This plate ties an electric cylinder, its reducer and its belt drive together. Datum: screw axis and front face.

- Front, on the axis: bearing housing, 176 mm, spigot 139.92 x 8, O-ring 140 x 2, 6 mm dowel 79 below. Eight M10 tie screws on a 158 circle, first at 22.5°, enter from behind; they need sealing caps 19 x 6.
- Front, 245 above: reducer, pilot 160 x 20, four M12 on a 152 square. It slides 2 mm up and down and seals on the face.
- Front, 137 above: round-ended jack block 62 x 22, two M8 40 apart. Junction box: two M4 48 apart, centred 66 right, 121 up.
- Rear: belt housing 200 x 455, starting 90 below. M12 at ±86/-75, ±88/178, ±86/350; 6 mm dowels at ±88/90.
- An 85 mm nut turns inside the plate on the screw axis; the reducer's 65 mm shaft passes through it 245 above.

Loads: 112 kN on the tie screws, 7.5 kN from the belt. Hosed down. 120 a year.

The plate must join two axes accurately and take 112 kN, so it is milled from 30 mm C45 and nickel-plated.

The tie screws sit over the bearing housing's rim, so thrust squeezes the plate there more than it bends it. Their counterbores are 19 mm wide and 17 deep: the M10 head takes 10 mm, the cap 6, and 13 mm of steel stays under the head. The spigot's seat is 140 mm and 9 deep, with a wider step at its mouth for the O-ring.

The reducer's seat is a slot 160.2 wide and 21 deep that allows the 2 mm slide. A face groove of 172 mean diameter holds its O-ring. The M12 holes there are blind, drilled 26 deep, so water cannot follow the threads to the belt. Both axes have 100 mm through bores; the lower one clears the 85 mm nut.

The jack block stands in a pocket 3 mm deep. The pocket's edge takes the jack's push, and the two M8 hold the block down.

The model, in build123d:

```python
"""Rear plate."""

import math
from build123d import *

ROD_HEIGHT = 90
BELT_CENTRES = 245
PRESS = 0.02  # of a pin in its hole
EDGE = 0.5
PITCH = {4: 0.7, 5: 0.8, 6: 1, 8: 1.25, 10: 1.5, 12: 1.75}
CLEAR = {4: 4.5, 5: 5.5, 6: 6.6, 8: 9, 10: 11, 12: 13.5}
DOWEL_D = 6
DOWEL_SLIP = 6.2
DOWEL_HOLE_L = 13
DOWEL_SEAT = DOWEL_D - PRESS
GLAND_STEP = 3.2
GLAND_L = 3
GLAND_LEAD_L, GLAND_LEAD_ANGLE = 1, 30  # the counterbore's mouth is wider than the free ring
GLAND_LEAD = GLAND_LEAD_L * math.tan(math.radians(GLAND_LEAD_ANGLE))
BOX_W, BOX_H = 200, 455
BOX_MIDDLE = BOX_H / 2 - ROD_HEIGHT
PLATE_T = 30
TENSION = 2  # the reducer slides so far each way in its slots to tension the belt
BOX_SCREW_X = 86
BOX_SCREW_INSET = 15
BOX_MIDDLE_SCREW = (88, 268)  # across and high: the belt runs between this pair
BOX_SCREWS = [(side * x, row - ROD_HEIGHT) for x, row in ((BOX_SCREW_X, BOX_SCREW_INSET), BOX_MIDDLE_SCREW, (BOX_SCREW_X, BOX_H - BOX_SCREW_INSET)) for side in (-1, 1)]
BOX_DOWELS = [(side * 88, 90) for side in (-1, 1)]
PLATE_BORE, PLATE_SEAT_DEPTH = 100, 9
SEAT_DEPTH, SEAT_PLAY, FRAME_THREAD = 21, 0.2, 20  # for the reducer's pilot and screws
FACE_RING_D, FACE_GROOVE_W, FACE_GROOVE_DEPTH = 172, 2.8, 1.5
BARREL_BORE = 140
TIE_CIRCLE = 158
TIE_COUNT = 8
TIE_SINK = 17
CAP_D = 19
BARREL_DOWEL = (0, -TIE_CIRCLE / 2)
FRAME = 180
FRAME_SCREW_SQUARE = 152  # 215 circle
FRAME_PILOT = 160
JACK_W = 62
JACK_H = 22
JACK_SINK = 3
JACK_GAP = 7
JACK_SCREW_SPAN = 40
JACK_THREAD = 16
JACK_TIP = BELT_CENTRES - FRAME / 2
JACK_AT = JACK_TIP - JACK_GAP - JACK_H / 2
JUNCTION_X = 66
JUNCTION_HEIGHT = 211
JUNCTION_SCREWS = 48
JUNCTION_THREAD = 10


def half_section(*corners):
    """The half section of a turned piece. A corner is (diameter, z) or (diameter, z, chamfer)."""
    with BuildSketch(Plane.XZ) as section:
        Polygon(*[(d / 2, z) for d, z, *_ in corners], align=None)
        for d, z, size in [corner for corner in corners if len(corner) == 3]:
            chamfer(vertices().sort_by_distance((d / 2, z, 0))[0], size)
    return section.sketch


def gland(bore, face, way):
    """The corners of an O-ring's counterbore, from its mouth in the face to the bore; way: 1 or -1, into the piece."""
    d, floor = bore + GLAND_STEP, face + way * GLAND_L
    return [(d + 2 * GLAND_LEAD, face), (d, face + way * GLAND_LEAD_L), (d, floor), (bore, floor, EDGE)]


def circle_points(d, count, start=0):
    return [polar(d / 2, start + 360 * k / count) for k in range(count)]


def polar(r, angle):
    return r * math.cos(math.radians(angle)), r * math.sin(math.radians(angle))


def square_points(side, up=0):
    return [(a * side / 2, up + b * side / 2) for a, b in ((1, 1), (-1, 1), (-1, -1), (1, -1))]


def on_front(z, points):
    """Places on a face that looks along +z: what is put there points into the face."""
    return [Pos(x, y, z) for x, y in points]


def on_back(z, points):
    return [Pos(x, y, z) * Rot(180, 0, 0) for x, y in points]


def tap_drill(m, pitch=None):
    return round(m - (pitch or PITCH[m]) + 0.01, 1)


def tap_drill_depth(m, depth, pitch=None):
    return depth + math.ceil(3 * (pitch or PITCH[m]))


def stepped_hole(*steps):
    """A cutter along -z from its face: (diameter, depth) for each step."""
    with BuildPart() as hole:
        for d, depth in steps:
            Cylinder(d / 2, depth, align=(Align.CENTER, Align.CENTER, Align.MAX))
    return hole.part


def tapped_hole(m, depth):
    return stepped_hole((m, depth), (tap_drill(m), tap_drill_depth(m, depth)))


def cut_corners(w, h, corner, up=0):
    with BuildSketch() as outline:
        with Locations((0, up)):
            Rectangle(w, h)
        chamfer(vertices(), corner)
    return outline.sketch


def upright_slot(w, low, high):
    """A slot with round ends about y = low and y = high."""
    with BuildSketch() as outline:
        with Locations((0, (low + high) / 2)):
            SlotCenterToCenter(high - low, w, rotation=90)
    return outline.sketch


def box_outline():
    return cut_corners(BOX_W, BOX_H, EDGE, BOX_MIDDLE)


def reducer_seat():
    return upright_slot(FRAME_PILOT + SEAT_PLAY, BELT_CENTRES - TENSION, BELT_CENTRES + TENSION)


def jack_outline(play=0):
    with BuildSketch() as outline:
        SlotOverall(JACK_W + play, JACK_H + play)
    return outline.sketch


TIE_POINTS = circle_points(TIE_CIRCLE, TIE_COUNT, 180 / TIE_COUNT)
JUNCTION_POINTS = [(JUNCTION_X + side * JUNCTION_SCREWS / 2, JUNCTION_HEIGHT - ROD_HEIGHT) for side in (-1, 1)]
JACK_POINTS = [(side * JACK_SCREW_SPAN / 2, JACK_AT) for side in (-1, 1)]

with BuildPart() as plate:
    extrude(box_outline(), -PLATE_T)
    chamfer(edges().group_by(Axis.Z)[0] + edges().group_by(Axis.Z)[-1], EDGE)
    extrude(reducer_seat(), -SEAT_DEPTH, mode=Mode.SUBTRACT)
    chamfer(faces().sort_by(Axis.Z)[-1].inner_wires()[0].edges(), EDGE)
    revolve(half_section((0, 0), *gland(BARREL_BORE, 0, -1), (BARREL_BORE, -PLATE_SEAT_DEPTH), (0, -PLATE_SEAT_DEPTH)), mode=Mode.SUBTRACT)
    with Locations((0, 0), (0, BELT_CENTRES)):
        Hole(PLATE_BORE / 2)
    extrude(Pos(0, JACK_AT) * jack_outline(SEAT_PLAY), -JACK_SINK, mode=Mode.SUBTRACT)
    with Locations(*on_front(-JACK_SINK, JACK_POINTS)):
        add(tapped_hole(8, JACK_THREAD), mode=Mode.SUBTRACT)
    with BuildSketch():  # groove for the O-ring under the reducer
        with Locations((0, BELT_CENTRES)):
            Circle((FACE_RING_D + FACE_GROOVE_W) / 2)
            Circle((FACE_RING_D - FACE_GROOVE_W) / 2, mode=Mode.SUBTRACT)
    extrude(amount=-FACE_GROOVE_DEPTH, mode=Mode.SUBTRACT)
    with Locations(*BOX_SCREWS):
        Hole(12 / 2)
    with Locations(*square_points(FRAME_SCREW_SQUARE, BELT_CENTRES)):  # blind, as the belt room lies behind them
        add(tapped_hole(12, FRAME_THREAD), mode=Mode.SUBTRACT)
    with Locations(*JUNCTION_POINTS):
        add(tapped_hole(4, JUNCTION_THREAD), mode=Mode.SUBTRACT)
    with Locations(BARREL_DOWEL):
        Hole(DOWEL_SLIP / 2, DOWEL_HOLE_L)
    with Locations(*on_back(-PLATE_T, TIE_POINTS)):
        add(stepped_hole((CAP_D, TIE_SINK), (CLEAR[10], PLATE_T)), mode=Mode.SUBTRACT)
    with Locations(*on_back(-PLATE_T, BOX_DOWELS)):
        add(stepped_hole((DOWEL_SEAT, DOWEL_HOLE_L)), mode=Mode.SUBTRACT)

result = plate.part
```
